Design the metal body of a driven wheel. A polyurethane tread, 15 mm thick, is poured round it and bonded; outside it measures 160 x 55 mm.

Distances run inward from the hub's seating face. The tread lies from 1.5 to 56.5 mm. The hub has a flange 70 mm across and 10 mm thick, a 42 mm pilot standing 11 mm outward, and six M6 threads on a 58 mm circle.

The wheel turns round a fixed bearing housing. This is 84 mm across from 11.5 mm inward, then 110 mm from 46.5 mm, with six screw heads in front of that step, which reach out to a 107 mm circle and begin at 40.5 mm. Nothing may touch.

The wheel carries 4,905 N, up to 930 N sideways at the floor, and up to 74 N m. A mechanic must be able to change it from outside. The floor is dry concrete. 600 a year.

The housing fills the wheel from behind, so the core is a stepped cup: 120 mm inside for the first 37 mm, then 88 mm, then 72 mm round the hub's flange. That leaves 5 mm round the housing's large step, 2 mm round its nose and 1 mm round the flange.

The rim is 130 mm across and 5 mm thick under the tread. A solid web 18 mm deep carries it at the outer side. I choose C45 because this thin rim overhangs the web by 37 mm, and steel is three times as stiff as aluminium.

Outside, an 85 mm boss stands 13.5 mm proud and gives the seat 12 mm of thickness. The screw heads are sunk 6.5 mm into it, which leaves 5.5 mm under them, and they are reached from outside. The load acts 29 mm inward of the seat, so with the side force the screws hold 4,905 × 0.029 + 930 × 0.08 = 217 N m.

The boss is turned first; held by it, rim, seat and bore are cut in one chucking, so the tread runs true.

The part in build123d (millimetres):

```python
"""Wheel core. z runs outward from the rim's inner end; the hub's seating face lies at z = 56.5."""

from math import cos, hypot, radians, sin
from build123d import *

CLEAR = {3: 3.4, 4: 4.5, 5: 5.5, 6: 6.6}
COUNTERBORE = {5: (9.5, 5.5), 6: (11, 6.5)}
EDGE = 0.5  # lead-in chamfer
WHEEL_W = 55
WHEEL_X = 114
BOSS_D, BOSS_H = 85, 13.5
CORE_D, CORE_BORE = 130, 120
WHEEL_BEARING, BEARING_X = (35, 72, 27), 130  # 3207: its two rows bear as if 42 apart
AXLE_SHOULDER_L = 3.5
FLANGE_T = 10
FLANGE_PCD = 58
WHEEL_PILOT = 42
FLANGE_X = BEARING_X + WHEEL_BEARING[2] + AXLE_SHOULDER_L
WHEEL_SEAT_X = FLANGE_X + FLANGE_T
CORE_L, CORE_RIB, CORE_NOSE, CORE_WEB, CORE_CUP = WHEEL_W + BOSS_H, 37, 88, 8, 72


def polar(r, angle):
    return (r * cos(radians(angle)), r * sin(radians(angle)))


def circle_of(pcd, count, first=0):
    return [polar(pcd / 2, first + 360 * k / count) for k in range(count)]


def broken(points):
    """(d, z) corners as (r, z, arc radius or 0). A third number breaks a corner: a chamfer, or if negative a radius."""
    flat, out = [Vector(p[0] / 2, p[1]) for p in points], []
    for k, p in enumerate(points):
        if len(p) == 2:
            out.append((flat[k].X, flat[k].Y, 0))
            continue
        before, after = (flat[k] + (flat[j % len(flat)] - flat[k]).normalized() * abs(p[2]) for j in (k - 1, k + 1))
        left = (flat[k] - before).cross(after - flat[k]).Z > 0
        out += [(before.X, before.Y, 0), (after.X, after.Y, 0 if p[2] > 0 else p[2] if left else -p[2])]
    return out


def half_section(outside, inside=None):
    """A turned piece's section, from its outside and its bore, both listed along z."""
    inside = inside or [(0, outside[0][1]), (0, outside[-1][1])]
    path = broken(outside + inside[::-1])
    with BuildSketch(Plane.XZ, mode=Mode.PRIVATE) as section:
        with BuildLine():
            for a, b in zip(path[-1:] + path, path):
                if b[2]:
                    RadiusArc(a[:2], b[:2], b[2])
                elif hypot(b[0] - a[0], b[1] - a[1]) > 1e-6:
                    Line(a[:2], b[:2])
        make_face()
    return section.sketch


WHEEL_SCREWS = circle_of(FLANGE_PCD, 6)
CORE_FLOOR = WHEEL_SEAT_X - WHEEL_X
WHEEL_CORE = ([(CORE_D, 0), (CORE_D, WHEEL_W), (BOSS_D, WHEEL_W, -3), (BOSS_D, CORE_L, 1)],
              [(CORE_BORE, 0, 1), (CORE_BORE, CORE_RIB, -3), (CORE_NOSE, CORE_RIB, 1), (CORE_NOSE, WHEEL_W - CORE_WEB, -1), (CORE_CUP, WHEEL_W - CORE_WEB, 1),
               (CORE_CUP, CORE_FLOOR, -1), (WHEEL_PILOT, CORE_FLOOR, 1), (WHEEL_PILOT, CORE_L, EDGE)])

with BuildPart() as core:
    revolve(half_section(*WHEEL_CORE), Axis.Z)
    with Locations(*[(x, y, CORE_L) for x, y in WHEEL_SCREWS]):
        CounterBoreHole(CLEAR[6] / 2, COUNTERBORE[6][0] / 2, COUNTERBORE[6][1])

result = core.part
```
